In a pipette, a stainless spindle with a 1/4-40 thread moves the upper stop by 0.635 mm a turn, and this part is the fixed thread it runs in. The moulded PPS frame has a hole of 8.42 mm through a floor 7.6 mm thick; below the floor there is room within 10.6 mm diameter and 1.1 mm deep, and above it a fork 1.4 mm thick and 9.5 mm wide inside surrounds the axis. A return spring pushes the spindle upward with up to 6 N, and one turn below the lowest setting the spindle's 7.5 mm shoulder comes down onto this part, 9 mm above the floor's underside, as an end stop. It must neither turn nor creep out over years of setting and steam at 121 °C, at a rate of 40,000 a year.

A fine thread that is turned for years against stainless steel needs a metal that doesn't seize on it. Phosphor bronze runs well on stainless and doesn't rust in steam. It also machines from bar: I turn, knurl, drill and tap it in one chucking, which keeps thread and outside on one axis.

The shank is 8.5 mm, 0.08 mm over the frame's hole, and has a diamond knurl. Pressed in hot, it lets the plastic flow into the knurl, which then resists both turning and pulling.

A flange, 10 mm across and 1 mm thick, lies under the floor. The spring pushes upward, so it seats the flange instead of working the nut loose.

The whole length is 10 mm, all threaded. That is nearly 16 turns of thread, at least 12 of them engaged at any setting, which spreads the 6 N and keeps the spindle upright. The top end stands 1.4 mm above the floor, inside the fork, and gives the spindle's shoulder a metal face to stop on.

The model, in build123d:

```python
"""Spindle nut. Z = 0 is the flange's underside, 1 mm below the floor's underside.

ROOF_Z (the floor's underside) and NUT_TOP are heights in the handle, and only their difference counts here.
"""

from build123d import *

SPINDLE_D = 6.35
ROOF_Z = 45
NUT_TOP = 54
NUT_D, NUT_FLANGE_D, NUT_FLANGE_T = 8.5, 10, 1
NUT_L = NUT_TOP - ROOF_Z + NUT_FLANGE_T


def half_section(*points):
    """A face in XZ through (radius, height) points, to revolve."""
    return Face(Wire.make_polygon([(r, 0, z) for r, z in points]))


r = NUT_D / 2
with BuildPart() as nut:
    revolve(half_section((0, 0), (NUT_FLANGE_D / 2, 0), (NUT_FLANGE_D / 2, NUT_FLANGE_T), (r, NUT_FLANGE_T), (r, NUT_L - 0.3), (r - 0.3, NUT_L), (0, NUT_L)), Axis.Z)
    Hole(SPINDLE_D / 2)

result = nut.part
```
